A rubber bellows on the mower ends in a flat lip at top and bottom. Each lip must be pressed evenly against a plastic plate, all the way round, to keep out hose jets.

Measure from the middle of the lip. The lip reaches x ±52, y ±69, with corners of 18. The bellows' neck stands on it at x ±42.5, y ±59.5. The first fold overhangs the lip like a roof and leaves a groove 3.2 high, open only outward. Nothing can be slipped over the bellows' ends.

M3 x 8 screws come through the plate, which is 4 thick, and the lip, 1 when squeezed. Their places are (±12,±64) and (±46.5,±27). There is no room for nuts or for a tool in the groove. The bellows pulls with about 20 N. The two ends of 4,000 bellows a year have to be clamped.

A closed frame can't get into the groove, so each end takes two halves, pushed in from the sides. That makes four for a bellows and 16,000 a year, all alike. Each half is a flat C, 8.2 mm wide, from 1 mm inside the lip's edge to 0.3 mm from the neck. The halves meet with a gap of 0.4 mm, and screws 12 mm to either side keep the lip pressed across it.

With no room for nuts, the frame is tapped M3. At 3 mm thick it gives six turns of thread, fills the groove with 0.2 mm to spare, and ends level with the 8 mm screws.

Plastic of that thickness would bow more between screws up to 54 mm apart and wouldn't hold an M3 thread as well. So it is 5052 aluminium sheet, laser-cut, tapped in a jig and painted black.

The part in FreeCAD (millimetres):

```python
"""Bellows clamp."""

import FreeCAD as App
import Part
from FreeCAD import Vector

BELLOWS = [(52, 115, 18), (52, 253, 18)]
CLAMP_T = 3
CLAMP_INSETS = (1, 9.2)
CLAMP_GAP = 0.4
CLAMP_SCREWS = [(x, s * y) for s in (1, -1) for x, y in ((12, 64), (46.5, 27))]  # in one half, from the middle of the bellows


def outline(inset):
    """Half the rounded outline of the bellows, drawn in by inset, as a solid of the clamp's thickness."""
    x, y, r = BELLOWS[1]
    x0, x1, y1 = CLAMP_GAP / 2, x - inset, y - BELLOWS_Y - inset
    block = Part.makeBox(x1 - x0, 2 * y1, CLAMP_T, Vector(x0, -y1, 0))
    corners = [e for e in block.Edges
               if abs(e.BoundBox.ZLength - CLAMP_T) < 0.01 and abs(e.CenterOfMass.x - x1) < 0.01
               and abs(abs(e.CenterOfMass.y) - y1) < 0.01]
    return block.makeFillet(r - inset, corners)


def pin(x, y, z0, z1, d):
    return Part.makeCylinder(d / 2, z1 - z0, Vector(x, y, z0))


BELLOWS_Y = sum(y for _, y, _ in BELLOWS) / 2


def clamp_blank():
    """Half a frame that slides into the groove behind an end of the bellows; its origin lies in the middle of the frame."""
    return outline(CLAMP_INSETS[0]).cut(outline(CLAMP_INSETS[1]))


clamp = clamp_blank()
clamp = clamp.cut([pin(x, y, 0, CLAMP_T, 3) for x, y in CLAMP_SCREWS])  # M3

result = clamp
Part.show(result)
```
